- Job: first segment of a finger on a motorised bench hand. It turns 90° about the knuckle and carries the outer segment.
- Datum: knuckle axis and the finger's middle plane; x runs to the tip, z to the gripping side.
- Knuckle: a fixed neck, 8.5 mm wide and round to 3.2 mm radius at its end. From x −2.5 back it rises to z 5.6, and its housing starts at x −8.4 (all with the finger straight). A 3 mm pin, 14 mm long and fixed in this part, turns in it.
- Drive rod: 1.5 mm thick, in the middle plane, on a fixed 3 mm pin, also 14 mm long, at x −3.5, z −3.5. It pushes with up to 285 N.
- Outer segment: its ears stand 9 mm apart at x 38, z 0. Their 2 mm pin turns in this part, through 90°.
- A 1.5 mm curl link crosses in the middle plane, from x −3, z 3 on the neck to x 35, z −3 on the outer segment.
- A rubber pad, 20.5 × 11.5 × 2 mm, is bonded on from x 6.5. A notch in it, 7 mm wide, runs to x 12.5.
- Fingers stand at 23 mm pitch.
- Dry indoor use; 960 a year.

The part is a fork at one end and a tongue at the other, with a link running through it. Nylon PA12, printed from powder, gives that shape in one piece at 960 a year without a tool. The pin holes are reamed afterwards.

Two ears, each 3 mm thick, straddle the neck with 0.25 mm of play a side. They hold both 3 mm pins, which are 14 mm long and so reach 2.5 mm into each ear. The rod's push bears on 2 × 3 × 2.5 mm: 285 / 15 = 19 MPa.

The body is 14 mm wide, which leaves 9 mm to the next finger, and 8 mm between the ears. A slot of 1.9 mm takes the link with 0.2 mm a side; the rod ends between the ears. It opens to the back over most of its length, so the gripping side stays closed under the pad. At the far end an 8.5 mm wide nose fits between the outer segment's ears. Its hole is reamed to 2.05 mm, so the pin turns freely.

The model, in CadQuery:

```python
"""First segment."""

import math
import cadquery as cq

PLAY = 0.25  # between printed faces that move
RUN = 0.05
TIGHT = 0.02  # a pressed pin's hole in nylon is reamed to the pin's size, and printed this much under it
LEAD_IN = 0.3  # a pin hole's chamfer comes out 0.1 wider, at 0.4
PIN, AXLE = 2, 3  # hardened pins that hold by a knurl at one end
CRANK = 5
FIRST = 38
BAR_T = 1.5
NOSE_HALF = 4.25
FIRST_HALF = 7
FIRST_TOP = 6
CRANK_ANGLE = -135


def polar(radius, angle):
    return radius * math.cos(math.radians(angle)), radius * math.sin(math.radians(angle))


def side(y):
    """The sketch plane for x and z at this y; what is drawn on it is extruded toward -y."""
    return cq.Workplane("XZ", origin=(0, y, 0))


def lead_in(d, xz, y):
    """The chamfer of a cross hole in the face at y."""
    base = cq.Vector(xz[0], y - LEAD_IN - 0.2, xz[1])
    return cq.Workplane(obj=cq.Solid.makeCone(d / 2 - 0.1, d / 2 + 0.7, 0.8, base, cq.Vector(0, 1, 0)))


def pin_hole(d, xz, mouth):
    """A hole that is reamed to d; the pin enters by the face at y = mouth."""
    hole = side(20).center(*xz).circle((d - TIGHT) / 2).extrude(40)
    return hole.union(lead_in(d, xz, mouth))


def bar(y, end, width, thickness):
    """A round-ended bar from the knuckle's axis to end."""
    angle = math.degrees(math.atan2(end[1], end[0]))
    return (
        side(y)
        .center(end[0] / 2, end[1] / 2)
        .slot2D(math.hypot(*end) + width, width, angle)
        .extrude(thickness)
    )


CRANK_PIN = polar(CRANK, CRANK_ANGLE)  # the drive rod's pin in this part
SLOT = BAR_T + 0.4


def fork(half, pin_xz, pin_d, reach):
    """The two ears of a segment, outside the nose of the piece before it."""
    thickness = half - NOSE_HALF - PLAY
    ears = cq.Workplane()
    for y in (half, -NOSE_HALF - PLAY):
        ear = bar(y, (reach, 0), 8, thickness).union(bar(y, pin_xz, pin_d + 3.2, thickness))
        ears = ears.add(ear)
    return ears.combine()


start, shoulder = 6.2, FIRST - 8

body = (
    side(FIRST_HALF)
    .polyline([(start, -6.5), (shoulder, -5), (shoulder, FIRST_TOP - 1), (shoulder - 2, FIRST_TOP), (start, FIRST_TOP)])
    .close()
    .extrude(2 * FIRST_HALF)
    .faces("<Y or >Y")
    .edges()
    .filter(lambda e: e.Length() > 15)
    .fillet(1.2)
)

nose = (
    side(NOSE_HALF)
    .polyline([(shoulder - 1, -4.6), (FIRST - 7.2, -4.6), (FIRST - 6, -1.6), (FIRST, -1.6), (FIRST, 2.9), (shoulder - 1, 4.8)])
    .close()
    .extrude(2 * NOSE_HALF)
    .union(side(NOSE_HALF).center(FIRST, 0).circle(2.9).extrude(2 * NOSE_HALF))
)

# the link's slot, open to the back over most of its length
slot = (
    side(SLOT / 2)
    .polyline([(0, -2), (14, -3), (14, -9), (FIRST + 5, -9), (FIRST + 5, 9), (FIRST - 4, 9), (FIRST - 4, 2.7), (14, 4.4), (start + 2, 5.2), (start + 2, 9), (0, 9)])
    .close()
    .extrude(SLOT)
)
# opens the slot's knuckle end to the back
slot_back = cq.Workplane().box(start + 2.6, SLOT, 9, centered=(False, True, False)).translate((0, 0, -9))

result = (
    body
    .union(fork(FIRST_HALF + 0.5, CRANK_PIN, AXLE, start + 1))
    .union(nose)
    .cut(slot)
    .cut(slot_back)
    .cut(pin_hole(AXLE, (0, 0), FIRST_HALF + 0.5))
    .cut(pin_hole(AXLE, CRANK_PIN, FIRST_HALF + 0.5))
    .cut(pin_hole(PIN + RUN, (FIRST, 0), NOSE_HALF))
)
```
